Each folding arm of our survey drone has a bundle of leads running through its hinge, in a braided sleeve 7.5 mm across. When the arm folds down, the leads slide and tug. That pull must not reach the plugs in the hub, so we need something at the hinge that grips the braid.

The place for it is between two parallel metal walls, 18.2 mm apart. Take the bundle's axis and the walls' arm-side edge as datum. The walls run 13 mm back toward the hub. The floor is 15.5 mm below the axis and the ceiling 14 mm above it. A 3 mm steel pin crosses from wall to wall, 3 mm back from the edge and 8 mm above the axis.

The leads already carry their plugs when this part goes in, and it goes in from above. No screws, please: there is no room for a key. Outdoor use in dry weather, 800 a year.

The part has to hold by squeeze alone, so I make it of EPDM rubber, laser-cut from 6 mm sheet. It needs no tool, and every feature is a through-cut.

The block is 19.0 mm wide for an 18.2 mm gap, so the walls compress it by 0.8 mm. Its hole is 6.7 mm for the 7.5 mm braid, the same 0.8 mm of grip. Because the plugs are already on, the hole can't be closed. A 4.5 mm slot opens it downward, and the block is pushed down over the braid, which gives way to pass.

The block reaches 12 mm above the axis and 8 mm below. The upper part therefore stands behind the cross pin, and a pull toward the arm brings its top up against steel. But the pull acts 8 mm below the pin, and slants down once the arm is folded, so only the friction of the squeeze keeps the block from tipping or sinking. It has 7.5 mm free under it, and after 5.5 mm its top is below the pin. Before it is cut, the block and its slot must be lengthened to reach 15 mm below the axis: the floor then keeps it from sinking past the pin, and friction has only the tipping left to hold, over a longer block. At 6 mm thick it fits the 8 mm or so behind the pin. The corners have a 2 mm radius, so they enter the gap easily.

CAD program (build123d, mm):

```python
"""Strain relief. Squeezed between the two walls, FORK_GAP apart, behind the cross pin. Its slot is pushed down over the braid.
The origin is on the bundle's axis, 11.5 mm back from the walls' arm-side edge; y is up and z points toward the arm."""

from build123d import *

BRAID_D = 7.5
GRIP_T = 6
GRIP_SQUEEZE = 0.8
FORK_GAP = 18.2

with BuildPart() as grip:
    with BuildSketch():
        with Locations((0, 2)):
            RectangleRounded(FORK_GAP + GRIP_SQUEEZE, 20, 2)
        Circle((BRAID_D - GRIP_SQUEEZE) / 2, mode=Mode.SUBTRACT)
        Rectangle(4.5, 10, align=(Align.CENTER, Align.MAX), mode=Mode.SUBTRACT)
    extrude(amount=GRIP_T)

result = grip.part
```
